On a drone's right leg, a small video antenna must hang clear of the carbon tube. Design what holds it.

- Leg: plain carbon tube, 25 mm outside. Going up, it leans 27.5 degrees to the left and 10 degrees forward. It may not be drilled here.
- Datum: a point on the tube's axis, 11 mm below the radio box's lower collar, measured along the leg. That collar is 31 mm outside.
- Antenna: 7 g, a blade 19 × 7 × 52 mm hanging down, with a stub 5 mm in diameter and 5 long on top. The stub's foot belongs 67 mm out from the datum and 11 mm above it, 28 degrees left of straight ahead. A cable 1.4 mm thick leaves the top of the stub.
- The blade should hang within 10 degrees of vertical.
- Position must be adjustable at assembly, then stay put under propeller vibration.
- Outdoors, dry. 60 a year.

A carbon tube that can't be drilled calls for a clamp. The collar is 13 mm high, 31 mm outside and bored 25.1, with a 1.5 mm slit that an M3 screw in a brass insert draws shut. Slackened, it turns and slides for adjustment. It can go up only 2 mm before it meets the radio box's collar, and turn left only 8 degrees before the leaning tube tips the blade past 10. Threadlocker then keeps the screw from shaking loose.

PA12 doesn't conduct, so the bracket itself won't disturb the antenna, and sintering copes with an arm that leaves a leaning collar at an odd angle.

The arm climbs at 17 degrees to the horizontal, then bends down by 24. That leaves the blade 7 degrees off vertical. Its section is 10 × 5 mm, ample for 7 g, and a 6 mm thick rib under the root stiffens it against vibration. The rib also carries most of the load at the root, where room for the radio box's collar cuts away about two thirds of the bar. The antenna's stub is glued into a 5.4 mm hole, open at the top for the cable. Small sintered holes come out tight, often by 0.2 mm, and one drawn at 5.1 would then be 0.1 mm too small for the stub. Glue fills the play, and the blade's flat top, held against the arm while the glue sets, keeps the blade at its angle.

The model, in build123d:

```python
"""Antenna bracket. z runs up the leg's axis, and the brief's datum lies at z = 207."""

import math
from build123d import *

X = Vector(1, 0, 0)
Z = Vector(0, 0, 1)
BASE = (Align.CENTER, Align.CENTER, Align.MIN)
CUT = Mode.SUBTRACT
SIDES = (-1, 1)  # right, left
CLEAR = {2.5: 2.9, 3: 3.4, 4: 4.5}
LEAD_IN = 0.5
FOOT_X = -108
TRACK = 636
SPLAY, RAKE = 27.5, 10
LEG_D = 25
SKID_CAP = (18, 27)
COLLAR_D = 31
ANTENNA_COLLAR = (203, 216)
LUG_Y, LUG_W, ANTENNA_LUG = 19.5, 12, 60
ANTENNA_HEADING, ANTENNA_REACH, ANTENNA_LEAN, BLADE_LEAN, BLADE_SEAT = 28, 57, -17, 24, 13


def polar(r, angle):
    return r * math.cos(math.radians(angle)), r * math.sin(math.radians(angle))


def facing(at, along):
    """A place whose z points along."""
    return Location(Plane(at, z_dir=along))


def spot(place, *point):
    return (place * Pos(*point)).position


def way(place, along):
    return spot(place, *along) - place.position


LEGS = [Pos(FOOT_X, s * TRACK / 2, SKID_CAP[0] / 2) * Rot(s * SPLAY, 0, 0) * Rot(0, RAKE, 0) for s in SIDES]
RADIO = LEGS[0]
ANTENNA_ARM = Pos(spot(RADIO, 0, 0, ANTENNA_COLLAR[0] + 4)) * Rot(0, 0, ANTENNA_HEADING) * Rot(0, ANTENNA_LEAN, 0)
BLADE = ANTENNA_ARM * Pos(ANTENNA_REACH, 0, 0) * Rot(0, BLADE_LEAN, 0) * Pos(BLADE_SEAT, 0, -4)


def rod(at, along, d, length, mode=Mode.ADD):
    with Locations(facing(at, along)):
        Cylinder(d / 2, length, align=BASE, mode=mode)


def hole(at, along, d, depth, lead_in=0.0):
    rod(at, along, d, depth, CUT)
    if lead_in:
        with Locations(facing(at, along)):
            Cone(d / 2 + lead_in, d / 2, lead_in, align=BASE, mode=CUT)


def block(xs, ys, zs, mode=Mode.ADD):
    with Locations(tuple(sum(r) / 2 for r in (xs, ys, zs))):
        Box(*(abs(b - a) for a, b in (xs, ys, zs)), mode=mode)


def both(width):
    return -width / 2, width / 2


def collar(low, top):
    """A slit collar on the leg, drawn shut by a screw in an insert."""
    z = (low + top) / 2
    rod((0, 0, low), Z, COLLAR_D, top - low)
    block(both(LUG_W), (LEG_D / 2, LUG_Y + 4.5), (z - 5, z + 5))
    hole((0, 0, low), Z, LEG_D + 0.1, top - low, LEAD_IN)
    block(both(1.5), (0, LUG_Y + 5), (low, top), CUT)
    hole((0, LUG_Y, z), X, CLEAR[3], LUG_W / 2)
    hole((0, LUG_Y, z), -X, 4, LUG_W / 2)


with BuildPart() as arm:
    seat, (run, drop) = ANTENNA_ARM.inverse() * BLADE, polar(BLADE_SEAT + 10, BLADE_LEAN)
    with BuildLine(Plane.XZ) as bend:
        FilletPolyline((8, 0), (ANTENNA_REACH, 0), (ANTENNA_REACH + run, -drop), radius=8)
    with BuildSketch(Plane.YZ.offset(8)):
        with Locations((0, -1.5)):
            RectangleRounded(10, 5, 1.5)
    sweep(path=bend.line)
    with BuildSketch(Plane.XZ):  # a rib under its root
        Polygon((8, -3), (8, -9), (ANTENNA_REACH - 12, -3), align=None)
    extrude(amount=3, both=True)
    hole(seat.position, way(seat, Z), 5.4, 5)  # for the 5 mm stub, as small sintered holes come out tight
with BuildPart() as ring:
    collar(*ANTENNA_COLLAR)
with BuildPart() as p:
    add(RADIO.inverse() * ANTENNA_ARM * arm.part)
    hole((0, 0, ANTENNA_COLLAR[0] - 10), Z, COLLAR_D - 2, 30)
    add(ring.part, rotation=(0, 0, ANTENNA_LUG))
    hole((0, 0, ANTENNA_COLLAR[1]), Z, COLLAR_D + 1, 20)

result = p.part
```
